This plate closes the joint end of a cargo drone's front hull, 480 mm wide, and carries the steering joint; 200 are needed a year. From the joint's centre, the hull's floor is 190 mm down and its deck 170 mm up, upright ribs stand inside at x ±160, and the outside carries a clevis foot of 140 x 204 mm (six M10 at x ±42, heights −42, 0 and 42; 8 mm dowels at x ±58), M8 buffers at x ±92, height −62, and two posts (M8 at x ±200, heights 30 and 140). A 20 mm cable passes at the centre, a swinging steering rod with a 28 mm end at x 97, height 62, post cables at x −200, height 85, air for an 80 mm fan at x −115, height 95, and sockets of 16, 22 and 28 mm at x 0, 62 and 124, height 142, while the clevis brings 500 Nm of pitching and 6 kN of push.

Over the foot's height the pitching acts as a couple of about 500 / 0.136 = 3.7 kN. With the upper half of the plate as a beam between the ribs, 6 mm S355 gives about 190 MPa beside the fan opening, and 4 mm would give about 430, beyond its yield of 355. The push adds more than as much again, so the deck's welded edge has to share the load, and both together are to be load-tested.

The plate is laser-cut flat. The clevis and buffer holes are 12.5 and 10.5 mm, to centre weld nuts on the inside, so the joint is screwed on from outside. The dowel holes are 8.1 mm and are drilled, since they locate the steering axis. The rod gets a 54 mm hole, because its end swings sideways as it steers. The fan opening is 76 mm, just inside the fan's frame, with four 4.5 mm screw holes at 71.5 mm.

CAD program (build123d, mm):

```python
"""Front bulkhead, seen from the joint: x across, y up, its outer face on z = 0. The joint's centre is at x 0, y 380."""

from build123d import *

TWIST_Z = 380
BULKHEAD_T = 6
TUB_X = 240
BELLY_Z = 190
DECK_Z = 550
HULL_VENT = (115, 475)
HULL_FAN = 80
HULL_FAN_PITCH = 71.5
SOCKETS, SOCKET_Z = {"sensor": (0, 16), "payload": (62, 22), "charge": (124, 28)}, 522  # x and thread: no plug fits another's socket
POST_X = 200
POST_SCREWS = (410, 520)
POST_CABLE_Z = 465
CABLE_HOLE = 22
DOWEL = (8, 18)
DOWEL_PLAY = 0.1
PLATE_T = 12
CLEVIS_SCREWS = [(s * 42, z) for z in (-42, 0, 42) for s in (1, -1)]
CLEVIS_DOWELS = [(s * 58, 0) for s in (1, -1)]
EAR_Z = 56
STEER_BUFFER_X = 92
SPINDLE_BORE = 40
BUFFER_STUD = 8
ROD_HOLE_X = 97
ROD_HOLE_D = 54
CLEAR = {3: 3.4, 4: 4.5, 5: 5.5, 6: 6.6, 8: 9, 10: 11, 12: 13, 16: 17}
WELD_NUT = {8: (10.5, 14, 6.5), 10: (12.5, 17, 8)}  # DIN 929: hole, flats, height


def grid(pitch):
    return [(i * pitch[0] / 2, j * pitch[1] / 2) for i in (1, -1) for j in (1, -1)]


def section(profile):
    """A half section (radius, z), ready to revolve about z."""
    return Face(Wire.make_polygon([(r, 0, z) for r, z in profile]))


def drill(places, diameter, depth, point=False):
    """Holes that go down z from each place; point leaves the drill's cone."""
    r = diameter / 2
    bit = Solid.revolve(section([(0, 0), (0, -depth - 0.36 * r * point), (r, -depth), (r, 0)]), 360, Axis.Z)
    add([bit.moved(at if isinstance(at, Location) else Pos(*at)) for at in places], mode=Mode.SUBTRACT)


def vent_holes(place, depth):
    """The opening and the four screws of a louvred grille."""
    drill([place], HULL_FAN - 4, depth)
    drill([place * Pos(*p) for p in grid((HULL_FAN_PITCH, HULL_FAN_PITCH))], CLEAR[4], depth)


SIDES = (1, -1)
ACTUATOR_Z = TWIST_Z + EAR_Z + PLATE_T / 2
STEER_BUFFERS = [(s * STEER_BUFFER_X, TWIST_Z - EAR_Z - PLATE_T / 2) for s in SIDES]
holes = [
        (WELD_NUT[10][0], [(x, TWIST_Z + z) for x, z in CLEVIS_SCREWS]),
        (DOWEL[0] + DOWEL_PLAY, [(x, TWIST_Z + z) for x, z in CLEVIS_DOWELS]),
        (SPINDLE_BORE + 4, [(0, TWIST_Z)]),
        (ROD_HOLE_D, [(ROD_HOLE_X, ACTUATOR_Z)]),
        (WELD_NUT[BUFFER_STUD][0], STEER_BUFFERS),
        (CLEAR[8], [(s * POST_X, z) for s in SIDES for z in POST_SCREWS]),
        (CABLE_HOLE, [(-POST_X, POST_CABLE_Z)]),
        *((size + 0.3, [(x, SOCKET_Z)]) for x, size in SOCKETS.values())]
vents = [-1]

with BuildPart() as plate:
    with BuildSketch():
        with Locations((0, BELLY_Z)):
            Rectangle(2 * TUB_X, DECK_Z - BELLY_Z, align=(Align.CENTER, Align.MIN))
    extrude(amount=-BULKHEAD_T)
    for diameter, places in holes:
        drill([(x, z, 0) for x, z in places], diameter, BULKHEAD_T)
    for side in vents:
        vent_holes(Pos(side * HULL_VENT[0], HULL_VENT[1]), BULKHEAD_T)

result = plate.part
```
